In a robot joint, the free arm of a plastic fork turns on a fixed acetal journal 6.3 mm across. This piece lines the arm's 8 mm eye and keeps the arm from rubbing on the servo. The arm is 3 mm thick, and the flat boss on the servo or its bracket, about 15 mm across, lies 1.2 mm from its inner face. During assembly the servo is slid sideways between the fork's arms, before the journal goes in, so the piece must already sit in the eye and stay centred. The load across the axis reaches 25 N, without grease, and the year's need is 42,000.

A loose flat washer would drop out as the servo slides in, so this one has a collar that is pressed into the eye beforehand. The collar is 8.08 mm across, 0.08 mm over the eye, and 2.6 mm long, so it ends inside the 3 mm arm.

Nylon runs well on acetal, and the mould simply parts behind the flange. The bore is moulded at 6.5 mm, 0.2 mm over the journal. Pressing the collar in closes it by roughly 0.08 mm, so the journal keeps about 0.12 mm of play. The flange, 14 mm across and 1 mm thick, leaves 0.2 mm to the servo's boss. Its bevelled rim lets the boss ride past without catching.

An interference of 0.08 mm is within reach of moulding scatter, so some collars will only be a slip fit. I accept that: the eye still centres them, and once the servo is in, 0.2 mm of room can't release a 2.6 mm collar. Until then a loose one can drop out, so the fork must be held with this arm underneath while the servo slides in.

CAD program (build123d, mm):

```python
"""Thrust washer. Its collar is pressed into the fork's eye from inside, and its bore runs on the journal."""

from build123d import *

PIVOT_D = 8
PIVOT_BORE = 6.5
WASHER_D, WASHER_T, COLLAR_L, COLLAR_GRIP = 14, 1, 2.6, 0.08


def outline(points, plane=Plane.XY, radius=0, inset=0):
    with BuildSketch(plane) as sketch:
        area = sum(a[0] * b[1] - a[1] * b[0] for a, b in zip(points, [*points[1:], points[0]]))
        Polygon(*(points if area > 0 else points[::-1]), align=None)
        if inset:
            offset(amount=-inset, kind=Kind.INTERSECTION)
        if radius:
            fillet(sketch.vertices(), radius)
    return sketch.sketch


def turned(profile, mode=Mode.ADD):
    revolve(outline(profile, Plane.XZ), Axis.Z, mode=mode)


bore, collar, rim = PIVOT_BORE / 2, (PIVOT_D + COLLAR_GRIP) / 2, WASHER_D / 2
with BuildPart() as washer:
    turned([(bore, -WASHER_T), (rim - 0.5, -WASHER_T), (rim, 0.3 - WASHER_T), (rim, 0), (collar, 0), (collar, COLLAR_L - 0.4), (collar - 0.2, COLLAR_L), (bore + 0.04, COLLAR_L)])

result = washer.part
```
